A thin plastic gown must hang from the steel neck post of a standing figure. This piece joins the two. The datum is the top face of the post's flange, on the post's axis.
- The post, 40 mm in diameter, continues upward through the piece.
- The flange has four M5 threads on an 80 mm circle at 45 degrees to the front, and, 40 mm behind the axis, a 4 mm pin that stands up 21 mm, into the head.
- The gown's 4 mm shell closes in round the piece. It is a front and a back half, parted at the sides, and both are bonded to the piece. Its outside lies 89 mm to the sides, 69 to the front and 67 to the rear at -1 mm; 68, 62 and 60 at +8 mm; 59, 58 and 56 at +16 mm.
- The head rests on top, at +16 mm, and may press down with 300 N.
- The shell weighs about 8 kg. A hand may add 100 N at 150 mm from the axis.
- The gown must be free to turn 2.5 degrees either way before it is fixed.
- Two a year.

The outside has to follow the shell's changing cone on both halves, with a gap of about 0.2 mm for adhesive. At two a year that is a printed shape, in PA12.

It fills the full 16 mm between flange and head, so the 300 N passes straight through in compression. The bore is 40.4 mm with a 3 mm lead-in below, because the gown is lowered over the post blind.

The four M5 screws pass through curved slots, 5.5 mm wide and 3 degrees each way; a 5 mm slot clears the pin over the same swing. Pockets 12 mm wide sink the screw heads below the top face and leave 6 mm under them.

The hand's 15 N m pulls about 15 / 0.0566 / 2 = 130 N on each of two screws. A 10 mm washer over the slot keeps at least 32 mm² of contact, so the hand puts about 4 MPa on the nylon. Tightening puts on more: the 5 N m usual for an M5 gives some 5 / (0.2 × 0.005) = 5000 N, or about 160 MPa, and would crush it. Tighten these screws only 0.5 N m beyond the torque that runs them in. That gives 500 N and 16 MPa, under half of PA12's strength of about 45 MPa, and still well above the hand's 130 N.

CAD program (build123d, mm):

```python
"""Neck collar. Fills the neck and is bonded to both halves; it is centred by the post and screwed down on its flange, through curved slots.

z is the height above the floor: the flange's top face, the datum, lies at COLLAR_Z. The front is toward -y."""

import functools
import math
from bisect import bisect
from build123d import *

HEM = 8
NECK = 1223
WALL = 4
BOND = 0.1  # half the gap for adhesive between collar and shell
SOFT = 8  # half the width of a crease
BOW = 1000  # radius across the front panel
GOWN = [  # the last two columns are the back
    # z, front, bow, crease, corner x, corner y, flank, arm root, arm edge, arm rise, back, back crease
    (HEM, 232, BOW, 193, 262, 150, 278, 60, 40, 0, 218, 190),
    (110, 232, BOW, 193, 262, 150, 278, 60, 40, 0, 218, 190),
    (140, 231, BOW, 194, 262, 148, 278, 60, 40, 0, 216, 190),
    (170, 229, BOW, 195, 262, 144, 278, 60, 40, 0, 213, 190),
    (300, 219, BOW, 193, 260, 128, 277, 54, 36, 0, 200, 188),
    (380, 212, BOW, 185, 254, 120, 272, 46, 30, 0, 192, 184),
    (420, 208, BOW, 179, 249, 118, 267, 36, 22, 0, 188, 182),
    (440, 206, BOW, 176, 245, 117, 263, 48, 32, 6, 186, 180),
    (460, 204, BOW, 172, 240, 116, 257, 72, 52, 16, 184, 178),
    (490, 201, BOW, 167, 232, 116, 249, 87, 67, 24, 181, 175),
    (550, 194, BOW, 154, 212, 115, 229, 86, 66, 35, 175, 168),
    (600, 185, BOW, 144, 192, 111, 208, 76, 58, 45, 170, 160),
    (650, 175, BOW, 135, 175, 105, 190, 62, 50, 54, 165, 146),
    (700, 168, BOW, 131, 165, 101, 179, 52, 44, 60, 155, 133),
    (760, 168, BOW, 135, 167, 101, 181, 46, 40, 57, 150, 133),
    (820, 168, BOW, 143, 175, 103, 190, 44, 39, 51, 150, 139),
    (870, 168, BOW, 151, 183, 105, 200, 45, 40, 44, 150, 146),
    (910, 170, BOW, 156, 188, 106, 206, 47, 41, 40, 150, 150),
    (930, 168, BOW, 157, 189, 106, 208, 48, 42, 39, 149, 151),
    (960, 165, BOW, 157, 189, 105, 209, 48, 42, 38, 146, 151),
    (1040, 157, BOW, 153, 185, 99, 204, 51, 45, 39, 138, 147),
    (1100, 151, BOW, 146, 179, 93, 200, 52, 44, 33, 132, 141),
    (1110, 150, BOW, 144, 177, 91, 200, 52, 43, 30, 131, 139),
    (1128, 144, BOW, 138, 172, 85, 201, 50, 40, 21, 128, 134),
    (1150, 126, 800, 126, 163, 73, 198, 44, 34, 7, 115, 124),
    (1170, 108, 600, 114, 149, 60, 181, 36, 26, 0, 100, 112),
    (1186, 94, 450, 102, 131, 48, 153, 30, 20, 0, 87, 98),
    (1196, 80, 280, 76, 104, 42, 121, 27, 18, 0, 76, 73),
    (1206, 69, 150, 50, 77, 36, 89, 23, 15, 0, 67, 46),
    (1215, 62, 90, 33, 59, 30, 68, 19, 13, 0, 60, 30),
    (NECK, 58, 62, 25, 52, 27, 59, 17, 12, 0, 56, 23),
]
COLLAR_Z, COLLAR_W, COLLAR_SEAT = 1207, 142, 6  # the collar in the neck, by which the gown hangs on the post
POST_D = 40
POST_FIT = 0.4
FLANGE_PCD = 80
FLANGE_ANGLES = (225, 315, 45, 135)
COLLAR_SWING = 3  # degrees each way that the collar turns on the post, so that the hem alone clocks the gown
PIN_D = 4
NECK_PIN_Y = 40
CLEAR = {3: 3.4, 4: 4.5, 5: 5.5, 6: 6.6, 8: 9}
WASHERS = {4: (4.3, 9, 0.8), 5: (5.3, 10, 1), 6: (6.4, 12, 1.6)}  # bore, outside, thickness
UP = (Align.CENTER, Align.CENTER, Align.MIN)


def row_at(rows, z):
    """A table's sizes at height z, on fair curves that never overshoot its rows."""
    k = min(max(bisect(rows, (z,)) - 1, 0), len(rows) - 2)
    rates = [[(v - u) / (rows[i + 1][0] - rows[i][0]) for u, v in zip(rows[i], rows[i + 1])] for i in (max(k - 1, 0), k, min(k + 1, len(rows) - 2))]
    h = rows[k + 1][0] - rows[k][0]
    t = (z - rows[k][0]) / h
    if not 0 <= t <= 1:
        return [u + rate * t * h for u, rate in zip(rows[k], rates[1])][1:]
    slope = lambda p, q: 2 * p * q / (p + q) if p * q > 0 else 0
    return [u + t * h * (q * t * (3 - 2 * t) + (1 - t) * ((1 - t) * slope(p, q) - t * slope(q, r))) for u, p, q, r in zip(rows[k], *rates)][1:]


def levels(rows, low, high, step, columns):
    """Heights of a loft's sections: closer together where the outline runs in or out."""
    zs, run = range(low, high + 1), [0]
    sizes = [row_at(rows, z) for z in zs]
    for a, b in zip(sizes, sizes[1:]):
        run.append(run[-1] + math.hypot(1, 2 * max(abs(b[c] - a[c]) for c in columns)))
    count = round(run[-1] / step)
    spots = [(min(bisect(run, s := run[-1] * i / count), len(zs) - 1), s) for i in range(count + 1)]
    return [zs[i] - (run[i] - s) / (run[i] - run[i - 1]) for i, s in spots]


def toward(a, b, length):
    return a + (b - a) * min(length / abs(b - a), 0.45)


def closed_section(points, z):
    """The mirrored outline through the points of its right side: on the skin, corner, on the skin, corner, ...; it closes straight across."""
    right = [Vector(p.real, p.imag, z) for p in points]
    chain = [Vector(-v.X, v.Y, z) for v in right[:1:-1]] + [Vector(0, 2 * right[0].Y - right[2].Y, z)] + right[2:]
    middle = (chain[0] + chain[-1]) / 2
    return Wire([Edge.make_line(middle, chain[0]), *(Edge.make_bezier(*chain[k:k + 3]) for k in range(0, len(chain) - 2, 2)), Edge.make_line(chain[-1], middle)])


@functools.cache
def gown_points(z, way):
    """A quarter of the gown's section as x + jy, from the middle of the front (way -1) or back (way 1) to the seam."""
    front, bow, crease, corner_x, corner_y, flank, root, edge, rise, back, back_crease = row_at(GOWN, z)
    if way > 0:
        front, bow, crease, root, edge = back, math.inf, back_crease, root * 0.8, edge * 0.8
    on_flank = lambda y: complex(flank + (corner_x - flank) * y / corner_y, y)
    on_panel = lambda x: complex(x, front - x * x / (2 * bow))
    fold, corner, valley, side = on_panel(crease), complex(corner_x, corner_y), on_flank(root), complex(flank + rise, 0)
    arm = on_flank(edge) + rise + (flank - on_flank(edge).real - 0.07 * edge) * math.tanh(rise / 25)
    a, b, c = toward(fold, corner, SOFT), toward(corner, fold, 3 * SOFT), toward(corner, valley, 3 * SOFT)
    d, seam = toward(valley, c, 14), toward(side, arm, 14)
    return [1j * front, complex((crease - SOFT) / 2, front), on_panel(crease - SOFT), fold, a, (a + b) / 2, b, corner, c, (c + d) / 2, d, valley, toward(valley, arm, 20), arm, seam, (seam + side) / 2, side]


def gown_mitre(z, way, k):
    """Outward from point k of a section, by one unit square to the facets on both of its sides."""
    points = gown_points(z, way)
    run = gown_points(z + 1, way)[k] - gown_points(z - 1, way)[k]
    sides = [points[j + 1] - points[j] for j in (max(k - 1, 0), min(k, len(points) - 2))]
    m, n = (Vector(run.real, run.imag, 2).cross(Vector(side.real, side.imag)).normalized() for side in sides)
    return (m + n) / (1 + m.dot(n))


@functools.cache
def gown_quarter(z, way, wall):
    """The section's points one wall under the skin, each taken from the height at which it comes to lie on z."""
    points = list(gown_points(z, way))
    for k in range(len(points) if wall else 0):
        height = z
        for _ in range(6):
            out = gown_mitre(height, way, k) * wall
            height = z + out.Z
        points[k] = gown_points(height, way)[k] - complex(out.X, out.Y)
    return points


def flank_x(z, wall, y):
    """Where the gown's side lies, y from the seam and one wall in."""
    *_, a, b = gown_quarter(z, -1, wall)
    return b.real + (a - b).real * (y - b.imag) / (a - b).imag


def gown_section(z, way, wall, rim):
    """Half a section, closed along a line that lies rim short of the seam."""
    points = [*gown_quarter(z, way, wall)[:-1], complex(flank_x(z, wall, rim), rim)]
    return closed_section([complex(p.real, way * p.imag) for p in points], z)


@functools.cache
def gown_levels():
    return levels(GOWN, HEM, NECK, 16, (0, 5, 6, 8))


def swing_slots(radius, angles, width):
    """Curved slots about the post, one at each angle."""
    with BuildSketch() as slots:
        for middle in angles:
            with BuildLine(mode=Mode.PRIVATE) as path:
                CenterArc((0, 0), radius, middle - COLLAR_SWING, 2 * COLLAR_SWING)
            SlotArc(path.edge(), width)
    return slots.sketch


heights = [*(z for z in gown_levels() if z > COLLAR_Z - 12), NECK + 5, NECK + 10]
sections = [Wire([edge for way in (-1, 1) for edge in gown_section(z, way, WALL + 2 * BOND, 0).edges() if edge.geom_type != GeomType.LINE]) for z in heights]
bore = (POST_D + POST_FIT) / 2
with BuildPart() as collar:
    add(Solid.make_loft(sections))
    with Locations((0, 0, COLLAR_Z)):
        Box(COLLAR_W, COLLAR_W, NECK - COLLAR_Z, align=UP, mode=Mode.INTERSECT)
    with Locations(Plane((0, 0, COLLAR_Z), z_dir=(0, 0, -1))):
        CounterSinkHole(bore, bore + 3, counter_sink_angle=90)
    top, height = Plane.XY.offset(NECK), NECK - COLLAR_Z
    extrude(top * swing_slots(NECK_PIN_Y, [90], PIN_D + 1), amount=-height, mode=Mode.SUBTRACT)  # the head's pin passes
    chamfer(collar.faces().sort_by(Axis.Z)[0].inner_wires().sort_by(Axis.Y)[-1].edges(), 1)
    extrude(top * swing_slots(FLANGE_PCD / 2, FLANGE_ANGLES, CLEAR[5]), amount=-height, mode=Mode.SUBTRACT)
    extrude(top * swing_slots(FLANGE_PCD / 2, FLANGE_ANGLES, WASHERS[5][1] + 2), amount=COLLAR_SEAT - height, mode=Mode.SUBTRACT)

result = collar.part
```
